A robot's harness rises through the middle of its turning base joint, and this fixed tube keeps it apart from the grease around it. Heights are from the machined ceiling under the base drum, which is flat out to 376 mm diameter. The tube is centred by a 100 mm H7 bore from 0 to 28 mm, then passes fixed and turning parts with bores of 106 mm or more. A 100 x 120 x 12 mm lip seal, 220 to 232 mm up, runs on it at up to 100°/s. The space above is free to 278 mm. The harness needs 80 mm clear inside plastic edge liners with 4 mm walls, one in each mouth. It goes in from below, and 60 are needed a year.

The seal sets the outside at 100 mm, and the harness with its liners sets the bore at 88 mm. That leaves a wall of about 6 mm, ample for a tube that carries only the cables' twist.

I turn it from C45 hollow bar, so that little metal is cut from the bore. The outside is 99.88 mm, a sliding fit in the base's bore. A flange of 150 x 12 mm lies against the ceiling and takes four M8 screws from below, on a 128 mm circle. Its flat face can be closed with liquid gasket against the grease.

The tube ends 242 mm up, 10 mm beyond the seal, so the lip runs on full diameter. A 1.5 mm chamfer at the top leads the tube into its seat and the lip over its edge.

CAD program (FreeCAD, mm):

```python
"""Cable tube, upright as it stands. Here z is measured from the floor under the robot, so the ceiling under the drum is at z = 130."""

import math
import FreeCAD as App
import Part
from FreeCAD import Vector

PLAY = 0.04
CLEAR = {3: 3.4, 4: 4.5, 5: 5.5, 6: 6.6, 8: 9, 10: 11, 12: 13.5, 16: 17.5, 20: 22}


def polar(r, angle):
    return r * math.cos(math.radians(angle)), r * math.sin(math.radians(angle))


def circle_of(pcd, count, start=0):
    return [polar(pcd / 2, start + 360 * k / count) for k in range(count)]


def turned(profile):
    """A profile of (radius, height) revolved about the z axis."""
    points = [Vector(r, 0, z) for r, z in profile]
    face = Part.Face(Part.makePolygon(points + points[:1]))
    return face.revolve(Vector(0, 0, 0), Vector(0, 0, 1), 360)


def piloted(d):
    """The radius of a spigot that slides into its seat; a large one needs more play."""
    return (d - (PLAY if d < 100 else round(0.1 + d / 4000, 2))) / 2


def chamfered(profile, size):
    """A turned profile with its square outside corners broken."""
    turn = lambda a, b, c: (b[0] - a[0]) * (c[1] - b[1]) - (b[1] - a[1]) * (c[0] - b[0])
    points = []
    for a, b, c in zip(profile[-1:] + profile, profile, profile[1:] + profile[:1]):
        back, on = math.dist(a, b), math.dist(b, c)
        if b[0] > 0 and turn(a, b, c) > 0.99 * back * on and min(back, on) > 2.2 * size:
            points += [(b[0] + (p[0] - b[0]) * size / far, b[1] + (p[1] - b[1]) * size / far) for p, far in ((a, back), (c, on))]
        else:
            points.append(b)
    return points


DRUM_CEILING = 130
TUBE_D, TUBE_BORE, TUBE_TOP = 100, 88, 372
BOLT_M, BOLT_GRIP = 8, 12
TUBE_BOLTS = circle_of(128, 4, 45)
TUBE_FOOT = DRUM_CEILING - BOLT_GRIP
CABLE_TUBE = chamfered([(TUBE_BORE / 2, TUBE_FOOT), (75, TUBE_FOOT), (75, DRUM_CEILING), (piloted(TUBE_D), DRUM_CEILING), (piloted(TUBE_D), TUBE_TOP), (TUBE_BORE / 2, TUBE_TOP)], 1.5)

tube = turned(CABLE_TUBE)
holes = [Part.makeCylinder(CLEAR[BOLT_M] / 2, BOLT_GRIP + 2, Vector(x, y, TUBE_FOOT - 1)) for x, y in TUBE_BOLTS]

result = tube.cut(holes)
Part.show(result)
```
